The block guides a compressed-air valve's sliding spool, links its ports and holds a proof pressure of 15 bar; 50,000 a year. From its centre (x along the spool, z up), six 10.3 mm seals, squeezed 0.15 a side, rest at x ±2.85, ±13.45 and ±22.35, travel 2.7 each way and must shut every port at rest; 9.92 mm guide rings reach x ±27.6, and a spring holder seats at x -28. Ports for 6 mm studs are G 1/4 on top at x/y 10.5/-1.5 and -10.5/1.5, G 1/4 below at x 0 and G 1/8 below at x ±18; 22 x 35 blocks with 18 mm sockets join at x ±25 on M3 screws at y/z -4.6/12.2 and 7.5/-13.5, half-turned at left; M4 screws cross at x ±10, z -10.5, M3 screws drop through at x/y 19/-8.5 and -19/8.5, and a 3 mm ball closes a front pilot-air outlet at z 13.

Squeezing 10.3 mm seals by 0.15 a side sets the bore at 10 mm. Five chambers are grooved into it, and the lands between them are 4.2 long: the 2.7 travel plus 0.75 at each end. Slots join the ports to the chambers, so no seal meets a drilled edge. Where seals switch, ramps open to a radius of 5.2, just outside the free seal.

The guide rings reach past the joint faces, so a 3 mm spigot at each end carries the bore on to x ±28. At 17.92 mm diameter it also centres the 18 mm sockets, and the left one is the spring holder's seat.

The outline is constant, so I saw the block from extruded 6061-T6, then bore, groove and hone it. The G 1/4 ports are tapped 9 deep in holes 11 mm deep, which leaves 1.5 mm to the bore. The ball is pressed into a 2.97 mm seat, and the rim is staked over it.

The model, in FreeCAD:

```python
"""Body."""

from math import radians, sqrt, tan
import FreeCAD as App
import Part
from FreeCAD import Vector

WIDTH, HEIGHT, EDGE_R, SEAM = 22, 35, 1, 0.2
BODY_L = 50
END, TOP, SIDE = BODY_L / 2, HEIGHT / 2, WIDTH / 2
CYLINDER_D = 18
SPIGOT_D, SPIGOT_L = CYLINDER_D - 0.08, 3  # centres the next block, and carries the bore on for the wear rings
VENT_FLAT = 8.5  # from the axis to the flat that lets air past a spigot
BORE_END = END + SPIGOT_L
G14 = {"d": 13.16, "pitch": 1.337, "drill": 11.8, "thread": 9, "depth": 11, "mouth": 13.6}  # for air fittings with studs to 7 long; the bore lies 12.5 down
G18 = {"d": 9.73, "pitch": 0.907, "drill": 8.8, "thread": 9.5, "depth": 11, "mouth": 10.2}
OUTPUTS = [(10.5, -1.5), (-10.5, 1.5)]
EXHAUSTS = [(18, 0), (-18, 0)]  # underneath, with the supply midway
PANEL_D, PANEL_HOLES = 4.3, [(10, -10.5), (-10, -10.5)]  # x, z
MANIFOLD_D, MANIFOLD_HOLES = 3.2, [(19, -8.5), (-19, 8.5)]
SEAT_W, SEAT_DEPTH = 6, 3.2  # an ISO 4762 M3 head lies under the port face
BALL_D, BALL_Z = 3, 13
BALL_SEAT_D, BALL_SEAT_DEPTH, CROSS_D = 2.97, 3.5, 2.8
STAKE_D, STAKE_DEPTH, LIP_D = 3.3, 0.4, 2.7  # the seat's mouth is staked in over the ball
RISER_D, RISER_TOP = 2.5, 14.5
BORE_D, STROKE = 10, 2.7  # stroke each way
OVERLAP = 0.75
LAND_L = STROKE + 2 * OVERLAP
LEAD_H, RAMP_L, LEAD_L = 0.2, 0.6, 0.35  # 18 degree ramps where seals switch, short lead-ins where they only pass at assembly
CHAMBER_D, CHAMBER_W = 12.4, 3  # supply and outputs
EXHAUST_D, EXHAUST_W = 11.4, 4  # these chambers pass under the floors of the outputs
OUTPUT_X = CHAMBER_W + RAMP_L + LAND_L + LEAD_L
EXHAUST_X = 2 * OUTPUT_X + (EXHAUST_W - CHAMBER_W) / 2
CHAMBERS = [(0, CHAMBER_W, CHAMBER_D, RAMP_L, RAMP_L),  # x, width, diameter, inner and outer lead-in
            (OUTPUT_X, CHAMBER_W, CHAMBER_D, LEAD_L, LEAD_L),
            (EXHAUST_X, EXHAUST_W, EXHAUST_D, RAMP_L, LEAD_L)]
SUPPLY_WINDOW, OUTPUT_WINDOW, EXHAUST_WINDOW, WINDOW_DEPTH = 10.5, 10, 8, 14.5  # slots from each port into its chamber
TOP_WINDOWS = [(s * OUTPUT_X, y, OUTPUT_WINDOW, CHAMBER_W) for s, (_, y) in zip((1, -1), OUTPUTS)]  # x, y, length, width
BOTTOM_WINDOWS = [(0, 0, SUPPLY_WINDOW, CHAMBER_W)] + [(s * EXHAUST_X, 0, EXHAUST_WINDOW, EXHAUST_W) for s in (1, -1)]
LOWER_SCREW = (7.5, -13.5)  # y, z
UPPER_SCREW = (-4.6, 12.2)  # further in, so that its thread passes the manifold hole and its seat
SCREWS = [UPPER_SCREW, LOWER_SCREW]
SCREW_D = 3
TAP_DRILL_D = 2.5
TAP_DEPTH = 6.5
TAP_DRILL_DEPTH = 7.3
DRILL_POINT = 140


def point_length(d):
    return d / 2 / tan(radians(DRILL_POINT / 2))


def placed(shape, plane, x=0, y=0):
    """A copy of the shape at x, y on a plane."""
    return shape.transformed((plane * App.Placement(Vector(x, y, 0), App.Rotation())).toMatrix())


def turned(points, axis):
    """A solid of revolution about an axis through the origin."""
    return Part.Face(Part.makePolygon(points + points[:1])).revolve(Vector(0, 0, 0), axis, 360)


def hole(d, depth):
    """A flat-bottomed hole, down from z = 0."""
    return Part.makeCylinder(d / 2, depth, Vector(0, 0, -depth))


def drilled(d, depth):
    """A blind hole with its drill point, down from z = 0."""
    return turned([Vector(0, 0, 0), Vector(0, 0, -depth - point_length(d)),
                   Vector(d / 2, 0, -depth), Vector(d / 2, 0, 0)], Vector(0, 0, 1))


def port(size):
    """A countersunk, flat-bottomed pipe port, down from z = 0."""
    r, drill, mouth = size["d"] / 2, size["drill"] / 2, size["mouth"] / 2
    return turned([Vector(0, 0, 0), Vector(0, 0, -size["depth"]), Vector(drill, 0, -size["depth"]),
                   Vector(drill, 0, -size["thread"]), Vector(r, 0, -size["thread"]),
                   Vector(r, 0, r - mouth), Vector(mouth, 0, 0)], Vector(0, 0, 1))


def slot(x, y, length, w, depth):
    """A round-ended slot along y, down from z = 0."""
    r, half = w / 2, (length - w) / 2
    a, b = Vector(x - r, y - half, 0), Vector(x - r, y + half, 0)
    c, d = Vector(x + r, y + half, 0), Vector(x + r, y - half, 0)
    wire = Part.Wire([Part.LineSegment(a, b).toShape(),
                      Part.Arc(b, Vector(x, y + half + r, 0), c).toShape(),
                      Part.LineSegment(c, d).toShape(),
                      Part.Arc(d, Vector(x, y - half - r, 0), a).toShape()])
    return Part.Face(wire).extrude(Vector(0, 0, -depth))


def windows(slots):
    """The slots that join the ports of one face to their chambers, down from z = 0."""
    return [slot(x, y, length, w, WINDOW_DEPTH) for x, y, length, w in slots]


def spigot():
    """Stands on z = 0, with its flat toward -x."""
    boss = Part.makeCylinder(SPIGOT_D / 2, SPIGOT_L)
    return boss.cut(Part.makeBox(SPIGOT_D, SPIGOT_D, SPIGOT_L, Vector(-VENT_FLAT - SPIGOT_D, -SPIGOT_D / 2, 0)))


def bore():
    """The bore, its five chambers and their lead-ins."""
    r, lip = BORE_D / 2, BORE_D / 2 + LEAD_H
    points = []
    for x, w, d, inner, outer in CHAMBERS:
        a, b = x - w / 2, x + w / 2
        points += [(a - inner, r), (a, lip), (a, d / 2), (b, d / 2), (b, lip), (b + outer, r)]
    points += [(BORE_END - LEAD_L, r), (BORE_END, lip), (BORE_END, 0)]
    half = points[3:]  # from the supply chamber's outer wall; the other half mirrors it
    profile = [Vector(-x, y, 0) for x, y in reversed(half)] + [Vector(x, y, 0) for x, y in half]
    return turned(profile, Vector(1, 0, 0))


def machined_body():
    """The body before its plug is staked. Origin on the spool's axis, over the supply port."""
    top = App.Placement(Vector(0, 0, TOP), App.Rotation())
    bottom = App.Placement(Vector(0, 0, -TOP), App.Rotation(Vector(1, 0, 0), 180))
    front = App.Placement(Vector(0, -SIDE, 0), App.Rotation(Vector(1, 0, 0), 90))
    ends = [App.Placement(Vector(s * END, 0, 0),
                          App.Rotation(Vector(0, s, 0), Vector(0, 0, 1), Vector(s, 0, 0), "ZXY")) for s in (1, -1)]

    body = Part.makeBox(BODY_L, WIDTH, HEIGHT, Vector(-END, -SIDE, -TOP))
    body = body.makeFillet(EDGE_R, [e for e in body.Edges if e.BoundBox.XLength > END])
    body = body.makeChamfer(SEAM, [e for e in body.Edges if abs(e.CenterOfMass.x) > END - 0.01])
    for end in ends:
        body = body.fuse(placed(spigot(), end))
    body = body.removeSplitter()

    # open seats for the heads of the manifold screws
    cuts = [placed(slot(x, 2 * y, 2 * abs(y) + SEAT_W, SEAT_W, SEAT_DEPTH), top) for x, y in MANIFOLD_HOLES]
    cuts.append(bore())

    cuts += [placed(port(G14), top, x, y) for x, y in OUTPUTS]
    cuts += [placed(w, top) for w in windows(TOP_WINDOWS)]
    cuts += [placed(hole(MANIFOLD_D, HEIGHT), top, x, y) for x, y in MANIFOLD_HOLES]

    cuts.append(placed(port(G14), bottom))
    cuts += [placed(port(G18), bottom, x, y) for x, y in EXHAUSTS]
    cuts += [placed(w, bottom) for w in windows(BOTTOM_WINDOWS)]
    cuts.append(placed(drilled(RISER_D, TOP + RISER_TOP), bottom))

    cuts += [placed(hole(PANEL_D, WIDTH), front, x, z) for x, z in PANEL_HOLES]
    cuts.append(placed(drilled(CROSS_D, SIDE), front, 0, BALL_Z))
    cuts.append(placed(hole(BALL_SEAT_D, BALL_SEAT_DEPTH), front, 0, BALL_Z))

    for end in ends:
        for y, z in SCREWS:
            cuts.append(placed(drilled(TAP_DRILL_D, TAP_DRILL_DEPTH), end, y, z))
            cuts.append(placed(hole(SCREW_D, TAP_DEPTH), end, y, z))

    for tool in cuts:
        body = body.cut(tool)
    return body.removeSplitter()


mouth, inward = Vector(0, -SIDE, BALL_Z), Vector(0, 1, 0)
lip_l = (BALL_D - sqrt(BALL_D**2 - LIP_D**2)) / 2  # the lip ends on the ball
lip = Part.makeCylinder(STAKE_D / 2, lip_l, mouth, inward).cut(Part.makeCylinder(LIP_D / 2, lip_l, mouth, inward))
body = machined_body().fuse(lip).removeSplitter()
body = body.cut(Part.makeCylinder(STAKE_D / 2, STAKE_DEPTH, mouth, inward))

result = body.removeSplitter()
Part.show(result)
```
